- Closes the top of a rear motor pod on a drone and holds a satellite aerial with a clear view of the sky. 200 a year, two per aircraft.
- Datum: the pod's rim face, on the rotor's axis; x outboard.
- Pod: Ø68 outside. Its room is Ø65, with Ø7 bosses that hold M3 threads 30 mm from the axis, at both sides and at the inboard end.
- Aerial: Ø36 × 22 mm, 18 g, with a 2 mm lead from the pod. It must stand higher than the guard frame, whose joints reach 45 mm above the rim, and the thumb screws on them 53 mm.
- A separate dome covers it: Ø54 outside, 49.4 mm bore. Aerial and dome are both bonded on.
- A Ø9 × 9 mm navigation lamp has to shine outboard, wired from the pod.
- Rain, wash spray and vibration. The pod's room drains through its floor, and the motor controller in it is potted, with sealed sockets, so the lid needs no seal. The cover comes off for service.

Lid, mast, aerial seat and lamp holder can be one piece if it is printed, and the loads are only grams. PA12 powder also forms the hollow mast without a core.

The lid is 4.5 mm high, with a roof 1.5 mm thick. A lip 2 mm deep follows the pod's room and its bosses with 0.3 mm of play, and three M3 screws hold it. The mast rises from an oval foot to a dish whose face is 47 mm above the rim, just over the guard joints and 24 mm outboard of the axis. The aerial on it reaches 69 mm, 16 mm higher than the thumb screws.

A ring of Ø49.1, 3 mm high, centres the dome with 0.15 mm a side and leaves 46 mm inside it for the aerial. The mast is hollow, and a Ø20 hole in the dish lets the lead up. The lamp sits in a 9.4 mm bore in the mast's outboard side, where it is bonded.

The model, in CadQuery:

```python
"""Dome mast. z = 0 is the middle of the pod's height, 17 mm below its rim face; z is up, x outboard."""

import cadquery as cq

PRINT_BOND = 0.4
PRINT_GAP = 0.3
CLEARANCE = {3: 3.4, 4: 4.5, 5: 5.5}
POD_D = 68
POD_H = 34
POD_ROOM = 65
POD_ROOM_R = 5.5
POD_BOSS_D = 7
COVER_SCREW_R = 30
COVER_SCREWS = [(0, COVER_SCREW_R), (0, -COVER_SCREW_R), (-COVER_SCREW_R, 0)]
COVER_T, COVER_LIP, MAST_X, MAST_WALL, MAST_STEP = 4.5, 2, 24, 1.8, 11
COVER_WALL = 1.5
COVER_LIP_W = 1.2
MAST_FOOT = [(-8, 31, 7, 9), (4, 27, 15, 16), (20, 21, 21, 19)]  # z, x, half length, half width
DOME_MAST = [*MAST_FOOT, (40, 23, 17, 16.5), (58, MAST_X, 16, 16)]
DOME_D = 54
DOME_Z = 64
DISH_H = 8
NAV_LAMP_D, NAV_LAMP_L, NAV_LAMP_AT = 9, 9, (41.5, 0, 26)
FAR = 400


def between(rows, at):
    """The row at a station, on straight lines between the given rows."""
    low, high = next(pair for pair in zip(rows, rows[1:]) if at <= pair[1][0] + 1e-6)
    return [a + (b - a) * (at - low[0]) / (high[0] - low[0]) for a, b in zip(low, high)]


def lathe(outside, x=0):
    """A solid turned about the upright axis at x: (diameter, z) along the outside."""
    points = [(d / 2, z) for d, z in [*outside, (0, outside[-1][1]), (0, outside[0][1])]]
    return cq.Workplane("XZ", origin=(x, 0, 0)).polyline(points).close().revolve(360, (0, 0, 0), (0, 1, 0))


def level(z, x=0):
    return cq.Workplane("XY", origin=(x, 0, z))


def pod_room(inset=0):
    """Round, but for the bosses of the cover's screws."""
    bosses = [
        cq.Location((0, COVER_SCREW_R, 0), (0, 0, 1), 90),
        cq.Location((-COVER_SCREW_R, 0, 0), (0, 0, 1), 180),
        cq.Location((0, -COVER_SCREW_R, 0), (0, 0, 1), 270),
    ]
    corners = cq.selectors.BoxSelector((-POD_ROOM, -POD_ROOM, -1), (POD_ROOM / 4, POD_ROOM, 1))
    return (
        cq.Sketch()
        .circle(POD_ROOM / 2 - inset)
        .push(bosses)
        .circle(POD_BOSS_D / 2 + inset, mode="s")
        .reset()
        .vertices(corners)
        .fillet(POD_ROOM_R - inset)
        .reset()
    )


def mast(rows, wall=0):
    """A mast's outer form, or with a wall the room inside it."""
    foot, top = rows[0][0], rows[-1][0]
    steps = round((top - foot) / MAST_STEP)
    sections = []
    for k in range(steps + 1):
        z, x, half_length, half_width = between(rows, foot + (top - foot) * k / steps)
        sections.append(
            cq.Wire.makeEllipse(
                half_length + 0.01 - wall,
                half_width - wall,
                cq.Vector(x, 0, z),
                cq.Vector(0, 0, 1),
                cq.Vector(1, 0, 0),
            )
        )
    return cq.Workplane(obj=cq.Solid.makeLoft(sections))


def pod_cover(rows, hollow_to):
    rim = POD_H / 2
    ceiling = rim + COVER_T - COVER_WALL
    hollow = mast(rows, COVER_WALL).intersect(level(ceiling).rect(2 * FAR, 2 * FAR).extrude(hollow_to - ceiling))
    lamp = cq.Workplane("YZ", origin=NAV_LAMP_AT)
    return (
        mast(rows)
        .cut(level(rim).circle(POD_D / 2 + PRINT_GAP).extrude(-POD_H))
        .union(lathe([(POD_D, rim), (POD_D, rim + COVER_T - 1), (POD_D - 2, rim + COVER_T)]))
        .union(level(rim).placeSketch(pod_room(PRINT_GAP)).extrude(-COVER_LIP))
        .cut(
            level(rim - COVER_LIP)
            .placeSketch(pod_room(PRINT_GAP + COVER_LIP_W))
            .extrude(COVER_LIP + COVER_T - COVER_WALL)
        )
        .cut(hollow)
        .union(lamp.circle(NAV_LAMP_D / 2 + MAST_WALL).extrude(-NAV_LAMP_L))
        .cut(lamp.workplane(offset=2).circle((NAV_LAMP_D + PRINT_BOND) / 2).extrude(-(NAV_LAMP_L + 6)))
        .cut(level(rim + COVER_T).pushPoints(COVER_SCREWS).circle(CLEARANCE[3] / 2).extrude(-COVER_T))
    )


neck, spigot = DOME_Z - DISH_H, DOME_D - 2 * MAST_WALL - PRINT_GAP - 1
dish = lathe(
    [
        (30, neck),
        (DOME_D, DOME_Z - 2),
        (DOME_D, DOME_Z),
        (spigot, DOME_Z),
        (spigot, DOME_Z + 3),
        (spigot - 3, DOME_Z + 3),
        (spigot - 3, DOME_Z),
    ],
    MAST_X,
)

result = (
    pod_cover(DOME_MAST, neck)
    .union(dish)
    .cut(level(DOME_Z, MAST_X).circle(20 / 2).extrude(-(DISH_H + 1)))
)
```
